A hanging loudspeaker cube needs a floor that closes the box airtight and holds a driver facing down. Take the underside and the driver's axis as datums. Four walls, with outer faces on a 160 mm square and inner faces on a 136 mm square, end 10 mm above the underside. The driver weighs 0.54 kg, needs a 75.9 mm opening, and is held by four 3.5 x 20 wood screws on an 85 mm circle, in line with the cube's sides; their tips reach 16.8 mm above the underside. A foam ring between 76 and 94 mm in diameter seals against the underside. Visitors may pull on the cube, so allow 400 N downward on this part. It is used in dry rooms, and 150 a year are wanted.

The floor hangs from the walls, so the joint matters most. I let the walls stand on a 10 mm thick lip that runs out to the full 160 mm square. The glue face is 160² - 136² = 7,100 mm², and 400 N on it is only 0.06 MPa.

A spigot 2 mm high and 135.6 mm square rises inside the walls. It squares the box up during gluing, with 0.2 mm a side left for glue. Lip and spigot together make 12 mm, a stock thickness of birch plywood, and give the driver screws 12 mm of thread because their 2.5 mm pilots go right through. The screws fill the pilots and the foam ring seals round them, so they do not leak.

The opening is 76 mm. Everything is routed from the inner face in one set-up, and the outside is painted with the box.

CAD program (CadQuery, mm):

```python
"""Bottom."""

import cadquery as cq

EDGE = 160
BOARD = 12
HALF = EDGE / 2
INNER = HALF - BOARD
LIP = 10  # edge that shows below the walls
REBATE = BOARD - LIP  # cut from the inner faces, so that no fit depends on the sheet's thickness
FIT = 0.2  # room for glue round the spigots
SPIGOT = 2 * (INNER - FIT)  # between the walls
PILOT = 2.5
SCREW_CIRCLE = 85
CUTOUT = 76


def driver_opening():
    # The pilots go right through, so that the floor's whole thickness holds full thread; the gasket seals round them
    return (
        cq.Workplane("XY")
        .circle(CUTOUT / 2)
        .extrude(BOARD)
        .polarArray(SCREW_CIRCLE / 2, 0, 360, 4)
        .circle(PILOT / 2)
        .extrude(BOARD)
    )


def end_panel():
    """Rebated all round for the walls; inner face on z = 0."""
    return (
        cq.Workplane("XY")
        .rect(SPIGOT, SPIGOT)
        .extrude(REBATE)
        .union(cq.Workplane("XY").workplane(offset=REBATE).rect(EDGE, EDGE).extrude(LIP))
    )


result = end_panel().cut(driver_opening())
```
